A TIG torch and its filler wire tube have to be held together at the end of an adjustable metal arm, so that welding current and ignition voltage reach neither the arm nor the wire tube. The torch has a shank 11.96 mm across with a 16 mm collar in front of it, and its tungsten ends 60 mm ahead of the collar's back face; the wire tube is 5.1 mm across and 38 mm long, and the wire should meet the torch's axis about 3 mm beyond the tungsten. The arm's flat side lies 18 mm beside the torch's axis and has a 5.5 mm hole, about which the whole must swivel for setting; the arc is close and hot, and 300 are needed a year.

Insulation decides the material: a block of phenolic laminate, milled, which keeps torch, wire tube and arm apart and stands more heat than common plastics.

It is L-shaped. A leg 20 mm long holds the torch in a reamed 12 mm hole, with the collar against its front face. The swivel screw's M5 thread is 28 mm above the torch's axis, so 19.5 mm of laminate lies between screw and torch.

A limb 14 mm high runs forward over the torch and carries the wire tube in a 5.2 mm hole slanted at 38°. That line crosses the torch's axis 73 mm ahead of the swivel, 3 mm past the tungsten. The hole is drilled in a jig, since its angle sets where the wire lands.

Two M5 grub screws lock torch and tube, from the same side as the swivel screw. The torch's is 10 mm long and touches the shank, so in steel it would be live. It ends only 2 mm under the face that the arm lies on, about 13.5 mm from the arm's edge at the setting drawn and less at steeper ones, which would give the ignition voltage a shorter way to the arm than the laminate does. So that screw is of PEEK, M5 x 10, which stands the heat as well as the laminate does. The shank itself stays 12 mm from the arm at any setting (18 - 6), several times the arc's gap. PEEK bears less torque than steel, but 0.3 N m presses the screw on the shank with about 300 N, plenty for so light a torch. The tube's screw may be steel. The limb's front end is only about 30 mm from the arc, so how long it lasts there is to be tested.

The part in CadQuery (millimetres):

```python
"""Torch holder."""

import math
import cadquery as cq

PITCH = {5: 0.8}  # ISO 261
DRILL_POINT = 0.3  # of the diameter, at 118 degrees


def pilot_hole(size, depth):
    """Diameter and depth of the hole that is drilled ahead of a tap."""
    return size - PITCH[size], depth + 2 * PITCH[size]


def tap(level, point, size, depth):
    core, deep = pilot_hole(size, depth)
    return (
        cq.Workplane("XY", origin=(point[0], level, point[1]))
        .polyline([
            (0, 0),
            (size / 2, 0),
            (size / 2, -depth),
            (core / 2, -depth),
            (core / 2, -deep),
            (0, -deep - DRILL_POINT * core),
        ])
        .close()
        .revolve(360, (0, 0, 0), (0, 1, 0))
    )


SLIDE_AT = (221, 24)
TORCH_ARM_W = 12
TORCH_Z = -28
TORCH_D = 12
NOZZLE_ANGLE = 38
NOZZLE_D = 5.2
HOLDER_Y = SLIDE_AT[1] - TORCH_ARM_W / 2
NOZZLE_AT = (36, 1)
NOZZLE = cq.Plane(
    origin=(NOZZLE_AT[0], 0, NOZZLE_AT[1]),
    xDir=(0, 1, 0),
    normal=(math.cos(math.radians(NOZZLE_ANGLE)), 0, -math.sin(math.radians(NOZZLE_ANGLE))),
)
HOLDER_SIDE, HOLDER_BACK = [(-10, -37), (10, -37), (10, -6), (50, -6), (50, 8), (-10, 8)], -10
HOLDER_MID = (HOLDER_Y + HOLDER_BACK) / 2

holder = (
    cq.Workplane("XZ", origin=(0, HOLDER_BACK, 0))
    .polyline(HOLDER_SIDE)
    .close()
    .extrude(HOLDER_BACK - HOLDER_Y)
)
holder = holder.edges("|Y and (<Z or >X)").fillet(2)
holder = holder.edges(cq.selectors.NearestToPointSelector((10, HOLDER_MID, -6))).fillet(6)
holder = holder.edges(cq.selectors.NearestToPointSelector((-10, HOLDER_MID, 8))).fillet(4)

# The torch's grub screw, M5 x 10, is of PEEK: it touches the live shank and ends 2 under the arm's face
holder = (
    holder
    .cut(tap(HOLDER_Y, (0, 0), 5, 15))
    .cut(tap(HOLDER_Y, (0, TORCH_Z), 5, 15))
    .cut(tap(HOLDER_Y, NOZZLE_AT, 5, 17))
    .cut(cq.Workplane("YZ", origin=(-10, 0, TORCH_Z)).circle(TORCH_D / 2).extrude(21))
    .cut(cq.Workplane(NOZZLE).circle(NOZZLE_D / 2).extrude(16, both=True))
)

result = holder
```
